This is the link between shoulder and elbow of a 10 kg robot, 600 a year. Two parallel axes lie 660 mm apart, and both reducers face it from the same side. Measured out from the robot's middle plane, the shoulder's output face lies at 143 mm, 135 across, with M14 threads at (±42, 0) and (±40, ±28.5) from its axis, x across the link. The elbow's lies at 128, 100 across, with M10 threads at (±29, 0) and (±27, ±21). The reducers' cases behind them are 189 and 145 across. Each case carries a stop dog, 40° long, at radii 73 to 95 and 55 to 73, reaching out to 157 and 142. The joints swing 165° and 160°, and each needs a 64° buffer beyond either end. With the link upright and the forearm level, the shoulder's dog points straight down and the elbow's straight up; from there the link swings 95° forward and 70° back, the forearm 85° down and 75° up. A grease way ends in each output face, at (6, -42) and (3, -33), x forward and y up the link, and must drain through the link. Cables in 42.5 mm conduit must enter near one joint and leave near the other. Two holders grip the conduit, each on two M5 screws 62 mm apart. At the front of each joint a zero block, on two M3 screws 14 mm apart, must face its partner; the blocks' seats lie 110 and 85 mm from the axes. The shoulder's drive peaks at 1,545 N m. Every kilogram here loads that drive.

Low mass and an inside passage for cables call for a hollow aluminium box. At 600 a year a cored sand casting in A356 gives it without costly dies. Walls are 8 mm. The waist is about 140 mm in the bending direction and 92 across it. With crowned faces and chamfers its section modulus is about 114 cm³, which keeps the peak torque at 14 MPa.

The cables enter and leave by pockets in the outer face. These lie on the neutral axis, where they cost little strength, and they also give the key room at the hub screws. Under each pocket a web, 29 or 32 mm thick at the screws, carries the clamping force.

Both hubs are bored from the same side, so one set-up can keep the axes parallel. Each hub hides a milled track for its dog and buffers: 339° long and 24 mm wide at the shoulder, 334° and 20 mm at the elbow.

The part in build123d (millimetres):

```python
"""Upper arm. The origin lies on the shoulder's axis (J2), in the robot's middle plane; x points forward, z to the elbow's axis (J3), and outward is -y."""

import math
from functools import cache
from typing import NamedTuple
from build123d import *

UPPER_ARM = 660
RANGES = {"J1": (-165, 165), "J2": (-95, 70), "J3": (-85, 75), "J4": (-180, 180), "J5": (-115, 115), "J6": (-360, 360)}
DRAFT = 1.2  # degrees
LEAD_IN = 0.5
ZERO_PAD, ZERO_BLOCK = (24, 34, 6), (10, 22, 4)  # along the joint, round it, high
J2_FACE = -94
J2_DRUM_R = 104
J3_FACE = -81
J3_DRUM_R = 79
HUB_GAP = 1
ARM_WAIST = [(150, 84), (290, 72), (430, 70), (540, 74)]  # z, half width
ARM_FLARE = (8, 4)  # degrees at which the flanks leave the J2 and the J3 hub
ARM_BACK = (-280, 295, 930, 450)  # outer face: y and z of its crest, radius along, radius across
ARM_BELLY = [(40, -78), (330, -179), (620, -108)]  # z and y of the inner face's middle
ARM_BELLY_CROWN, ARM_CHAMFER, POCKET_BLEND = 280, 11, 6
ARM_POCKETS = [((0, 86), (76, 40)), ((UPPER_ARM, 63), (576, 38))]  # each the hull of two circles: z, radius
ARM_FLUTE = (160, 502, 6, 30)  # from, to, depth, radius across
ARM_PADS_Z, ARM_PAD_X, ARM_PAD_R, ARM_PAD_RISE = (158, 491), 29, 17, 5
PITCH = {3: 0.5, 4: 0.7, 5: 0.8, 6: 1, 8: 1.25, 10: 1.5, 14: 2}
CLEAR = {3: 3.4, 4: 4.5, 5: 5.5, 6: 6.6, 8: 9, 10: 11, 14: 15.5}


class Cycloid(NamedTuple):
    """A two-stage cycloidal (RV) reducer; its case flange lies on z = 0 and its carrier ends at z = height."""
    across: float
    flange: float
    pilot: float
    nose: float
    height: float
    carrier: float
    bore: float
    pcd: float
    count: int
    screw: int
    hub_screw: int


J1_RV = Cycloid(222, 20, 182, 182, 50, 160, 62, 202, 8, 10, 10)  # hollow, size 50C
J2_RV = Cycloid(189, 24, 160, 160, 49, 135, 42, 174, 16, 8, 14)  # size 80N
J3_RV = Cycloid(145, 20, 105, 120, 47, 100, 32, 133, 16, 6, 10)  # size 20E
RV_SPIGOT = 6
J1_HUB_PCD = 124
HUB_SCREWS = {J2_RV: (42, 40, 28.5), J3_RV: (29, 27, 21)}  # two rows of three: x of the middle one, x and y of the others
KIDNEY, KIDNEY_BOW = {J2_RV: 31, J3_RV: 23}, 2  # widths of the plates under those rows, which bow more than the rows do
KIDNEY_RISE, KIDNEY_RIM = 5, 2.5  # of the cast pads that they lie on
HUB_FLOOR = {J2_RV: -167, J3_RV: -155}
HUB_PLUG = {J1_RV: (0, 64), J2_RV: (6, -42), J3_RV: (3, -33)}  # the grease way through each carrier
DOGS = {J2_RV: (270, 25), J3_RV: (90, 28)}  # angle on the case, thickness under the screws
TRACKS, TRACK_CORNER, TRACK_PLAY = {J2_RV: (72, 96), J3_RV: (54, 74)}, 8.5, 1  # inner and outer radius; the play lies on each side of dog and buffers
DOG_ARC, BUFFER_ARC, OVERRUN = 40, 64, 3  # degrees; OVERRUN lies between the end of a range and its buffer
BUFFER_T = 20
SIGHT_HOLE = 7
WALL = 8
SPOT = 2
CLAMPS_Z = (124, 526)
CLAMP_SCREWS = 62
CLAMP_SEAT = 13


def facing_z(z, way=1, x=0, y=0):
    return Plane((x, y, z), x_dir=(1, 0, 0), z_dir=(0, 0, way))


def facing_y(y, way=1, x=0, z=0):
    return Plane((x, y, z), x_dir=(1, 0, 0), z_dir=(0, way, 0))


def facing_x(x, way=1, y=0, z=0):
    return Plane((x, y, z), x_dir=(0, way, 0), z_dir=(way, 0, 0))


def polar(radius, angle):
    return radius * math.cos(math.radians(angle)), radius * math.sin(math.radians(angle))


def arm_back_y(x, z, depth=0):
    """y of the arm's crowned outer face, or of a layer that deep under it."""
    crest_y, crest_z, along, across = ARM_BACK
    return crest_y + along - math.sqrt((along - across + math.sqrt((across - depth) ** 2 - x * x)) ** 2 - (z - crest_z) ** 2)


def arm_pad_plane(z, x=0):
    return facing_y(round(arm_back_y(ARM_PAD_X, z)) - ARM_PAD_RISE, -1, x, z)


def shifted(plane, x=0, y=0, z=0):
    return Plane(plane.from_local_coords((x, y, z)), x_dir=plane.x_dir, z_dir=plane.z_dir)


def turned(plane, angle):
    return Plane(plane.location * Rot(0, 0, angle))


def flipped(plane, z=0):
    """The plane at that height, looking the other way."""
    return Plane(plane.offset(z).origin, x_dir=plane.x_dir, z_dir=-plane.z_dir)


def circle_of(pcd, count, start=0):
    return [polar(pcd / 2, start + k * 360 / count) for k in range(count)]


class Holes(NamedTuple):
    """Like holes in one face. kind: through, blind, flat (a counterbore), reamed, tapped or tapped through."""
    plane: Plane
    spots: list
    d: float
    depth: float
    kind: str = "through"
    fine: float = 0

    @property
    def pitch(self):
        return self.fine or PITCH[self.d]

    @property
    def drill(self):
        """Diameter and full depth of the drilled hole."""
        if self.kind == "reamed":
            return self.d - 0.2, self.depth + 1
        if "tapped" in self.kind:
            return round(self.d - self.pitch + 0.01, 1), self.depth + 2.5 * self.pitch * (self.kind == "tapped")
        return self.d, self.depth

    def places(self, rise=0):
        return [self.plane.location * Pos(x, y, rise) for x, y in self.spots]

    def clearance(self, top, depth=None):
        """The holes for these screws in the piece that they hold, in its own frame."""
        return Holes(facing_z(top), self.spots, CLEAR[self.d], depth or top)

    def counterbore(self, d, depth):
        return Holes(self.plane, self.spots, d, depth, "flat")


class Seat(NamedTuple):
    """A stepped bore in one face: (diameter, depth from the face); the diameters in fits have a lead-in and a finish cut."""
    plane: Plane
    steps: list
    fits: tuple = ()


class Recess(NamedTuple):
    """A milled pocket whose floor is the plane."""
    plane: Plane
    width: float
    height: float
    corner: float
    depth: float = SPOT + 1


class Slot(NamedTuple):
    """A milled slot along x, as wide as its cutter, whose floor is the plane."""
    plane: Plane
    start: float
    end: float
    width: float
    depth: float


class Track(NamedTuple):
    """A milled sector of a ring, whose floor is the plane; it reaches half degrees to each side of x."""
    plane: Plane
    inner: float
    outer: float
    half: float
    depth: float


ARM_HUBS = {J2_RV: facing_y(J2_FACE, -1), J3_RV: facing_y(J3_FACE, -1, z=UPPER_ARM)}  # the carriers' frames on the upper arm
CLAMP_SEATS = [facing_y(round(arm_back_y(CLAMP_SCREWS / 2, z)) + CLAMP_SEAT, z=z) for z in CLAMPS_Z]
ZERO_ARM = [turned(facing_x(r + ZERO_PAD[2], 1, face - HUB_GAP - 9, z), 180) for r, face, z in ((J2_DRUM_R, J2_FACE, 0), (J3_DRUM_R, J3_FACE, UPPER_ARM))]


def hub_taps(rv):
    """In the carrier's face."""
    if rv in HUB_SCREWS:
        middle, x, y = HUB_SCREWS[rv]
        spots = [(side * a, b) for side in (1, -1) for a, b in ((x, -y), (middle, 0), (x, y))]
    else:
        spots = circle_of(J1_HUB_PCD, 9, 30)
    return Holes(facing_z(rv.height), spots, rv.hub_screw, 24, "tapped")


def zero_taps(plane=Plane.XY):
    return Holes(plane, [(0, -7), (0, 7)], 3, 5, "tapped")


def grease_port(plane, length, spot=(0, 0), above=5):
    """Spot face, M8 x 1 thread and passage; the plane is the plug's seat."""
    return [Holes(plane.offset(above), [spot], 13, above, "flat"), Holes(plane, [spot], 7, length, "blind"), Holes(plane, [spot], 8, 10, "tapped", 1)]


def spun(profile, plane=Plane.XY):
    """A profile of (radius, height), revolved about the plane's normal."""
    with BuildPart() as solid:
        with BuildSketch(Plane(plane.origin, x_dir=plane.x_dir, z_dir=-plane.y_dir)):
            Polygon(*profile, align=None)
        revolve(axis=Axis(plane.origin, plane.z_dir))
    return solid.part


def sleeve(bore, outside, low, high, plane=Plane.XY):
    return spun([(bore / 2, low), (outside / 2, low), (outside / 2, high), (bore / 2, high)], plane)


def block(xs, ys, zs):
    with BuildPart() as solid:
        with Locations((min(xs), min(ys), min(zs))):
            Box(*(abs(b - a) for a, b in (xs, ys, zs)), align=Align.MIN)
    return solid.part


def lofted(sections, ruled=False):
    with BuildPart() as solid:
        loft(sections, ruled=ruled)
    return solid.part


def tapered(outline, length, plane, angle=DRAFT):
    """An outline drawn on XY, raised from the plane with draft."""
    with BuildPart() as solid:
        extrude(outline, amount=length, taper=angle)
    return plane.location * solid.part


def sector(plane, inner, outer, half, corners):
    """A part of a ring, half degrees to each side of x; corners are the radii at its two ends."""
    with BuildSketch() as section:
        with BuildLine():
            for radius in (inner, outer):
                CenterArc((0, 0), radius, -half, 2 * half)
            for angle in (-half, half):
                Line(polar(inner, angle), polar(outer, angle))
        make_face()
        for angle, corner in zip((-half, half), corners):
            fillet([section.vertices().sort_by_distance((*polar(radius, angle), 0))[0] for radius in (inner, outer)], corner)
    return plane.location * section.sketch.face()


def egg(plane, a, ra, b, rb):
    """The hull of two circles."""
    a, b = Vector(a), Vector(b)
    along = (b - a).normalized()
    spread = math.degrees(math.acos((ra - rb) / (b - a).length))
    left, right = along.rotate(Axis.Z, spread), along.rotate(Axis.Z, -spread)
    with BuildSketch(plane) as section:
        with BuildLine():
            ThreePointArc(a + left * ra, a - along * ra, a + right * ra)
            Line(a + right * ra, b + right * rb)
            ThreePointArc(b + right * rb, b + along * rb, b + left * rb)
            Line(b + left * rb, a + left * ra)
        make_face()
    return section.sketch.face()


def zero_pad(plane, stock):
    """The raised seat of a zero block; the plane's x points away from the joint's seam."""
    length, width, rise = ZERO_PAD
    with BuildSketch() as outline:
        with Locations((length / 2 - ZERO_BLOCK[0] / 2 - 2, 0)):
            RectangleRounded(length, width, 4)
    return tapered(outline.sketch, rise + 4 + stock / 2, plane.offset(-rise - 4), 5)


def arm_outline(inset=0):
    """The upper arm seen along its joints."""
    low, high = J2_DRUM_R - inset, J3_DRUM_R + 1 - inset
    start, end = Vector(polar(low, ARM_FLARE[0])), Vector(polar(high, -ARM_FLARE[1])) + Vector(0, UPPER_ARM)
    with BuildSketch(Plane.XZ) as outline:
        with BuildLine():
            flank = Spline(start, *[(half - inset, z) for z, half in ARM_WAIST], end, tangents=[polar(1, 90 + ARM_FLARE[0]), polar(1, 90 - ARM_FLARE[1])])
            mirror(flank, Plane.YZ)
            ThreePointArc(end, (0, UPPER_ARM + high), (-end.X, end.Y))
            ThreePointArc((-start.X, start.Y), (0, -low), start)
        make_face()
    return outline.sketch.face()


def arm_barrel(depth=0):
    """All that lies behind the crowned outer face."""
    half, sections = J2_DRUM_R + 20, []
    for z in range(-150, UPPER_ARM + 150, 150):
        edge = arm_back_y(half, z, depth)
        with BuildSketch(facing_z(z)) as section:
            with BuildLine():
                ThreePointArc((-half, edge), (0, arm_back_y(0, z, depth)), (half, edge))
                Polyline((half, edge), (half, 0), (-half, 0), (-half, edge))
            make_face()
        sections.append(section.sketch.face())
    return lofted(sections)


def arm_hollow(depth=0):
    """The air on the joints' side of the arm's bowed inner face."""
    bow = Edge.make_three_point_arc(*[(0, y - depth, z) for z, y in ARM_BELLY])
    axis, half, y = Axis(bow.arc_center, (1, 0, 0)), J2_DRUM_R + 20, bow.arc_center.Y - bow.radius
    edge = y - half**2 / (2 * ARM_BELLY_CROWN)
    with BuildSketch(facing_z(bow.arc_center.Z)) as section:
        with BuildLine():
            ThreePointArc((-half, edge), (0, y), (half, edge))
            Polyline((half, edge), (half, 100), (-half, 100), (-half, edge))
        make_face()
    with BuildPart() as air:
        revolve(section.sketch.rotate(axis, -60), axis, 120)
    return air.part


def arm_flute(wall=0):
    low, high, depth, radius = ARM_FLUTE
    middle = (low + high) / 2
    bow = Edge.make_three_point_arc(*[(0, arm_back_y(0, z) + sunk - radius, z) for z, sunk in ((low, 0), (middle, depth), (high, 0))])
    axis = Axis(bow.arc_center, (1, 0, 0))
    with BuildSketch(Plane(bow @ 0.5, x_dir=(1, 0, 0), z_dir=bow % 0.5)) as section:
        Circle(radius + wall)
    with BuildPart() as flute:
        revolve(section.sketch.rotate(axis, -12), axis, 24)
    return flute.part


@cache
def arm_skin(stock=0):
    with BuildPart() as skin:
        extrude(arm_outline(), amount=300, dir=(0, -1, 0))
        add(arm_barrel(), mode=Mode.INTERSECT)
        chamfer(skin.faces().sort_by(Axis.Y)[0].edges(), ARM_CHAMFER)
        add(arm_hollow(), mode=Mode.SUBTRACT)
        for z, radius, face in ((0, J2_DRUM_R, J2_FACE), (UPPER_ARM, J3_DRUM_R + 1, J3_FACE)):  # hubs
            hub = facing_y(face - HUB_GAP + stock, z=z)
            add(sleeve(0, 2 * radius - 1, -75, 0, hub))
            add(sleeve(0, 3 * radius, 0, 100, hub), mode=Mode.SUBTRACT)
        add(arm_flute(), mode=Mode.SUBTRACT)
        for z in ARM_PADS_Z:  # pads for the user's fittings
            for x in (-ARM_PAD_X, ARM_PAD_X):
                add(spun([(0, -14), (ARM_PAD_R + 1, -14), (ARM_PAD_R, -1.5), (ARM_PAD_R - 1.5, 0), (0, 0)], arm_pad_plane(z, x)))
        add([zero_pad(plane, stock) for plane in ZERO_ARM])
    return skin.part


def arm_pocket(pocket, floor):
    (za, ra), (zb, rb) = ARM_POCKETS[pocket]
    with BuildPart() as air:
        add(tapered(egg(Plane.XY, (0, -za), ra + 1.5, (0, -zb), rb + 1.5), 120, facing_y(floor - 120)))
        fillet(air.faces().sort_by(Axis.Y)[-1].edges(), POCKET_BLEND)
    return air.part


def cutters(feature):
    """The metal that a set of holes, a seat, a recess, a slot or a track takes away."""
    if isinstance(feature, Track):
        with BuildPart() as track:
            extrude(sector(*feature[:4], (TRACK_CORNER, TRACK_CORNER)), amount=feature.depth, dir=feature.plane.z_dir)
        return [track.part]
    if isinstance(feature, Slot):
        plane, start, end, width, depth = feature
        with BuildPart() as slot:
            with BuildSketch(plane):
                SlotCenterPoint(((start + end) / 2, 0), (end, 0), width)
            extrude(amount=depth, dir=plane.z_dir)
        return [slot.part]
    if isinstance(feature, Recess):
        with BuildPart() as pocket:
            with BuildSketch(feature.plane):
                RectangleRounded(feature.width, feature.height, feature.corner)
            extrude(amount=feature.depth)
        return [pocket.part]
    if isinstance(feature, Seat):
        profile, top = [(0, 0)], 0
        for d, depth in feature.steps:
            profile += [(d / 2 + LEAD_IN, -top), (d / 2, -top - LEAD_IN)] if d in feature.fits else [(d / 2, -top)]
            profile.append((d / 2, -depth))
            top = depth
        return [spun([*profile, (0, -top)], turned(feature.plane, 37))]
    profile, (drill, bottom) = [(0, 0), (feature.d / 2, 0), (feature.d / 2, -feature.depth)], feature.drill
    if feature.kind in ("tapped", "reamed"):
        profile += [(drill / 2, -feature.depth), (drill / 2, -bottom)]
    point = drill / 2 * math.tan(math.radians(20)) if feature.kind in ("tapped", "reamed", "blind") else 0
    hole = spun([*profile, (0, -bottom - point)])
    return [place * hole for place in feature.places()]


def machine(*features):
    """Cuts the features into the piece that is being built."""
    for feature in features:
        add(cutters(feature), mode=Mode.SUBTRACT)


def all_of(cuts):
    return [feature for features in cuts.values() for feature in features]


@cache
def arm_room():
    """The cable channel from pocket to pocket."""
    with BuildPart() as room:
        extrude(arm_outline(WALL), amount=300, dir=(0, -1, 0))
        add(arm_barrel(WALL), mode=Mode.INTERSECT)
        chamfer(room.faces().sort_by(Axis.Y)[0].edges(), ARM_CHAMFER - 4)
        add(arm_hollow(WALL), mode=Mode.SUBTRACT)
        add(block((-150, 150), (-300, 0), (45, UPPER_ARM - 45)), mode=Mode.INTERSECT)
        for (rv, hub), radius in zip(ARM_HUBS.items(), (J2_DRUM_R, J3_DRUM_R + 3)):
            add(sleeve(0, 2 * radius, -20, hub.origin.Y - HUB_FLOOR[rv] + SPOT, hub), mode=Mode.SUBTRACT)
        add(arm_flute(WALL - 1), mode=Mode.SUBTRACT)
        for seat in CLAMP_SEATS:
            add([sleeve(0, 16, -CLAMP_SEAT, 0, shifted(seat, side * CLAMP_SCREWS / 2)) for side in (-1, 1)], mode=Mode.SUBTRACT)
        for pocket, rv in enumerate(ARM_HUBS):
            add(arm_pocket(pocket, HUB_FLOOR[rv] - SPOT))
            add([tapered(kidney_outline(rv, KIDNEY_RIM + 1), KIDNEY_RISE + SPOT, turned(hub_floor(rv), turn), 12) for turn in (0, 180)], mode=Mode.SUBTRACT)
    return room.part


def hub_floor(rv):
    """The floor of a pocket, where the grease plug sits."""
    return ARM_HUBS[rv].offset(ARM_HUBS[rv].origin.Y - HUB_FLOOR[rv])


def kidney_outline(rv, rim=0):
    middle, x, y = HUB_SCREWS[rv]
    with BuildSketch() as outline:
        SlotArc(Edge.make_three_point_arc((x - KIDNEY_BOW / 2, -y), (middle + KIDNEY_BOW / 2, 0), (x - KIDNEY_BOW / 2, y)), KIDNEY[rv] + 2 * rim)
    return outline.sketch


def stop_track(rv):
    """The groove in a hub that the dog runs in; at J2 the hub turns and the dog stands still, at J3 it is the other way round."""
    (low, high), sense = (RANGES["J2"], -1) if rv is J2_RV else (RANGES["J3"], 1)
    half, floor = (high - low + DOG_ARC) / 2 + OVERRUN + BUFFER_ARC, dog_height(rv) + TRACK_PLAY
    return Track(flipped(turned(ARM_HUBS[rv], DOGS[rv][0] + sense * (low + high) / 2), rv.flange + floor), *TRACKS[rv], half, floor - rv.screw)


def sight_hole(rv):
    floor = stop_track(rv).plane.origin
    return Holes(facing_y(floor.Y, z=floor.Z), [(TRACKS[rv][0] + (SIGHT_HOLE + 1) / 2, 0)], SIGHT_HOLE, floor.Y - HUB_FLOOR[rv] + SPOT + POCKET_BLEND)


def clamp_holes(seat):
    return Holes(flipped(seat, -CLAMP_SEAT - 3), [(side * CLAMP_SCREWS / 2, 0) for side in (-1, 1)], CLEAR[5], CLAMP_SEAT + 3)


def arm_cuts():
    cuts = {}
    for joint, (rv, hub) in zip(("J2", "J3"), ARM_HUBS.items()):
        floor, face, width = hub_floor(rv), rv.height - HUB_GAP, KIDNEY[rv] + 2 * KIDNEY_RIM + 6
        web = hub.origin.Y - HUB_FLOOR[rv] - rv.height
        cuts[f"{joint} hub"] = [Seat(flipped(hub, HUB_GAP), [(rv.across + 4, rv.flange + rv.screw + 1), (rv.nose + 4, face - RV_SPIGOT), (rv.carrier, face)], (rv.carrier,)),
                                Holes(flipped(hub, rv.height), hub_taps(rv).spots, CLEAR[rv.hub_screw], web + KIDNEY_RISE + SPOT)]
        cuts[f"{joint} stop track"] = [stop_track(rv), sight_hole(rv)]
        cuts[f"{joint} plate seats"] = [Recess(shifted(floor, side * (HUB_SCREWS[rv][0] - 1), 0, KIDNEY_RISE), width, width + 2 * HUB_SCREWS[rv][2], width / 2 - 0.5) for side in (-1, 1)]
        cuts[f"{joint} grease drain"] = grease_port(floor, web + 1, HUB_PLUG[rv], SPOT + 1)
    cuts["clamp screws"] = [feature for seat in CLAMP_SEATS for feature in (clamp_holes(seat).counterbore(10, 9), clamp_holes(seat))]
    cuts["user threads"] = [Holes(arm_pad_plane(z), [(-ARM_PAD_X, 0), (ARM_PAD_X, 0)], 6, 7, "tapped") for z in ARM_PADS_Z]
    cuts["zero block screws"] = [zero_taps(plane) for plane in ZERO_ARM]
    return cuts


def dog_foot(rv):
    """The height of the dog's narrow part, beside the nose of the case."""
    return rv.height - RV_SPIGOT - rv.flange


def dog_height(rv):
    return dog_foot(rv) + BUFFER_T


with BuildPart() as arm:
    add(arm_skin())
    add(arm_room(), mode=Mode.SUBTRACT)
    machine(*all_of(arm_cuts()))

result = arm.part
```
